Between a small motor and the output gear of a toy's ring drive, this gear steps the speed down 4 to 1 and passes it on at 4.8 to 1, turning at about 3,100 rpm on a fixed 1.5 mm steel pin. Along the pin from the output gear's outer face, that gear (acetal, 48 teeth, module 0.4, shift -0.3, 11.6 mm away) lies from 0 to 2.5 mm with studs up to 4.3 mm, 7.1 mm out from its axis, and the motor's acetal pinion (9 teeth, shift +0.3, 9.0 mm away) from 4.7 to 6.7 mm; the pin's head is at -0.2 and the frame's boss at 6.7. A stalled motor loads the slow mesh with 0.9 N, grease is allowed, and 100,000 are needed a year.

Both neighbours are acetal, so I mould this one in nylon, which wears less against acetal than acetal does. Both rows of teeth and the bore sit in the same half of the mould, so they run true to each other.

The ratios fix 10 teeth for the slow mesh and 36 for the fast one. The small row runs out to the free end. The wheel is 1.6 mm wide and starts at 4.9 mm, which clears the studs on the output gear by 0.6 mm. The small teeth are about 0.6 mm thick at the root and 0.9 mm high, so 0.9 N at the tip gives some 5 MPa.

The wheel is hollowed to a 0.9 mm web, close to its rim's thickness, to cool evenly. The bore is 1.65 mm, and the length of 6.5 mm leaves 0.4 mm of end play.

The part in FreeCAD (millimetres):

```python
"""Idler gear. A pinion and a wheel in one; its origin is the pinion's end. Only the middle of its back runs on the frame."""

import math
import FreeCAD as App
import Part
from FreeCAD import Vector

WALL = 0.9
PLAY = 0.2
MODULE, SHIFT, BACKLASH, PRESSURE_ANGLE = 0.4, 0.3, 0.08, 20
WHEEL_TEETH = 36
IDLER_TEETH = 10
GEAR_X = -6
HUB_PROUD = 0.3
WHEEL_W = 1.6
FRAME_X = 1
PIVOT_BORE = 1.65


def polar(radius, angle):
    return Vector(radius * math.cos(math.radians(angle)), radius * math.sin(math.radians(angle)), 0)


HUB_L = FRAME_X - PLAY - GEAR_X
IDLER_L = HUB_L - HUB_PROUD


def post(d, z0, z1, lean):
    """A round boss or pin with draft: diameter d at z1, growing toward z0."""
    height = abs(z1 - z0)
    return Part.makeCone(d / 2 + height * lean, d / 2, height, Vector(0, 0, z0), Vector(0, 0, z1 - z0))


def mouth(d, z, way=1, size=0.25):
    """The lead-in chamfer of a hole whose face at z looks up (1) or down (-1)."""
    return post(d - 0.1, z, z - way * (size + 0.05), 1)


def gear_outline(teeth, shift):
    """Involute spur teeth, with one tooth centred on +X."""
    alpha, pitch = math.radians(PRESSURE_ANGLE), MODULE * teeth / 2
    base, tip, root = pitch * math.cos(alpha), pitch + MODULE * (0.95 + shift), pitch - MODULE * (1.25 - shift)
    thick = MODULE * (math.pi / 2 + 2 * shift * math.tan(alpha)) - BACKLASH / 2
    involute = lambda a: math.tan(a) - a
    half = lambda r: math.degrees(thick / 2 / pitch + involute(alpha) - involute(math.acos(min(base / r, 1))))
    radii = (root, (max(root, base) + tip) / 2 - 0.1, tip)
    step = 360 / teeth
    edges = []
    for i in range(teeth):
        angle = i * step
        rise = [polar(r, angle - half(r)) for r in radii]
        fall = [polar(r, angle + half(r)) for r in reversed(radii)]
        edges += [
            Part.Arc(*rise).toShape(),
            Part.LineSegment(rise[-1], fall[0]).toShape(),
            Part.Arc(*fall).toShape(),
            Part.Arc(fall[-1], polar(root, angle + step / 2), polar(root, angle + step - half(root))).toShape(),
        ]
    return Part.Face(Part.Wire(edges))


gear = gear_outline(WHEEL_TEETH, -SHIFT).extrude(Vector(0, 0, WHEEL_W))
gear.translate(Vector(0, 0, IDLER_L - WHEEL_W))
gear = gear.cut(post(MODULE * WHEEL_TEETH - 3.1, 0, IDLER_L - WALL, 0.03))
gear = gear.fuse(gear_outline(IDLER_TEETH, SHIFT).extrude(Vector(0, 0, IDLER_L))).removeSplitter()
gear = gear.cut(Part.makeCylinder(PIVOT_BORE / 2, IDLER_L))
gear = gear.cut(mouth(PIVOT_BORE, 0, -1, 0.15))

result = gear.removeSplitter()
Part.show(result)
```
